This plate carries an engine on top of a swinging boom, a tube 180 mm wide.

Positions are ahead of the swing axis / to each side, in mm:

- Swing barrel, 120 across: on the axis.
- Engine mounts, M12: 1,020 / 165, 4 kN each with bumps; 410 / 200, 2 kN each.
- Engine cage, M10 from above: 1,029 and 316 / 243; 840, 670 and 500 / 252.
- Cylinder pins with 36 heads, fitted from above: 485 / 180.
- A clutch stop stands at 1,112 to 1,132, left only, reaching 265 out.
- The boom swings 30 degrees each way between tower sides 176 apart, whose front edges lie 45 behind the axis.
- A sensor in the tower, its face 100 behind the axis, must read "straight" within 5 degrees, at a 2 gap.

Outdoors; 120 a year.

One plate can locate everything, so I cut it from 12 mm S355 in a single laser program and weld it to the boom and the barrel. That puts mounts, cage and swing axis in true position without a jig for each.

It is 550 mm wide under the engine and narrows to a round root about 150 mm wide at the barrel. At full width there, it would strike the tower when the boom swings. The left front corner runs further forward, to carry the clutch stop.

A front mount's 4 kN acts 75 mm outside the tube. With 200 mm of plate working, that is 300 N m on 4,800 mm³, or 62 MPa.

The ten cage holes are marked by the laser, then drilled and tapped M10, so no nuts are needed below. Two 42 mm holes pass the cylinder pins. A lobe 16 mm wide at the root faces the sensor: 8 mm on a 98 mm radius is 4.7 degrees.

The part in FreeCAD (millimetres):

```python
"""Deck. The swing axis stands at x = -130; -x points ahead and -y left. The underside, which lies on the boom, is z = 0."""

import math
import FreeCAD as App
import Part
from FreeCAD import Vector

SIDES = (-1, 1)  # left, right
LUG_T = 12
HEAVY = 20
CLEAR = {4: 4.5, 6: 6.6, 8: 9, 10: 11, 12: 13.5, 16: 17.5}  # clearance holes
WELD_GAP = 0.4  # on the size of a hole that a tube is welded into
SWING_X = -130
PIN_HEAD = (36, 8)
SENSOR_GAP = 2
BASE_IN = 115
TOWER_IN = 88
TOWER_OUT = TOWER_IN + HEAVY
TOWER_BACK_X = -25
BOOM_SENSOR_IN, SWING_LOBE_W = HEAVY + BASE_IN - TOWER_OUT - SENSOR_GAP, 16  # a lobe on the deck faces the swing's sensor within 5 degrees of straight
SWING_EYE_X = -615
SWING_Y = 180
BARREL_D = 120
DECK_Y = 275
ROOT_R = 75
DECK = [(SWING_X + ROOT_R, -ROOT_R, 70), (SWING_X + ROOT_R, ROOT_R, 70), (-270, 100, 60), (-415, DECK_Y, 20), (-1190, DECK_Y, 20), (-1310, 80), (-1310, -80), (-1280, -DECK_Y, 20), (-415, -DECK_Y, 20), (-270, -100, 60)]
MOUNTS = [(x, s * y) for x, y in ((-1150, 165), (-540, 200)) for s in SIDES]  # the front pair under the flywheel housing, for the overhung clutch and gearbox
CAGE_X = (-1135, -470)
CAGE_FOOT_Y = 243
SILL_X = -800
BRACE_BOLTS = [(SILL_X + x, DECK_Y - 23) for x in (-170, 0, 170)]


def outline(*corners):
    """A closed outline through corners (x, y) or (x, y, radius)."""
    points, edges, ends = [Vector(c[0], c[1], 0) for c in corners], [], []
    for k, (corner, p) in enumerate(zip(corners, points)):
        back, on = (points[k - 1] - p).normalize(), (points[(k + 1) % len(points)] - p).normalize()
        half, r = back.getAngle(on) / 2, corner[2] if len(corner) > 2 else 0
        ends.append((p + back * (r / math.tan(half)), p + (back + on).normalize() * (r / math.sin(half) - r), p + on * (r / math.tan(half))) if r else (p,))
    for k, end in enumerate(ends):
        if (end[0] - ends[k - 1][-1]).Length > 1e-6:
            edges.append(Part.LineSegment(ends[k - 1][-1], end[0]).toShape())
        if len(end) == 3:
            edges.append(Part.Arc(*end).toShape())
    return Part.Face(Part.Wire(edges))


def panel(xs, ys, r=0):
    """A rectangle between limits, with round corners."""
    return outline((xs[0], ys[0], r), (xs[1], ys[0], r), (xs[1], ys[1], r), (xs[0], ys[1], r))


def holes(spots, d):
    """Round holes of one size."""
    return [Part.makeCylinder(d / 2, LUG_T + 2, Vector(x, y, -1)) for x, y in spots]


def about(middle, size):
    return middle - size / 2, middle + size / 2


CAGE_FEET = [(x, s * CAGE_FOOT_Y) for x in (CAGE_X[0] - 24, CAGE_X[1] + 24) for s in SIDES]
DECK_THREADS = CAGE_FEET + [(x, s * y) for s in SIDES for x, y in BRACE_BOLTS]

up = Vector(0, 0, LUG_T)
deck = outline(*DECK).extrude(up)
lobe = panel((SWING_X, TOWER_BACK_X + HEAVY - BOOM_SENSOR_IN - SENSOR_GAP), about(0, SWING_LOBE_W), 3).extrude(up)
deck = deck.fuse(lobe).removeSplitter()
deck = deck.cut(
    holes([(SWING_X, 0)], BARREL_D + WELD_GAP)
    + holes([(SWING_EYE_X, s * SWING_Y) for s in SIDES], PIN_HEAD[0] + 6)  # the swing cylinders' pins go in here
    + holes(MOUNTS, CLEAR[12])
    + holes(DECK_THREADS, 10)
)

result = deck
Part.show(result)
```
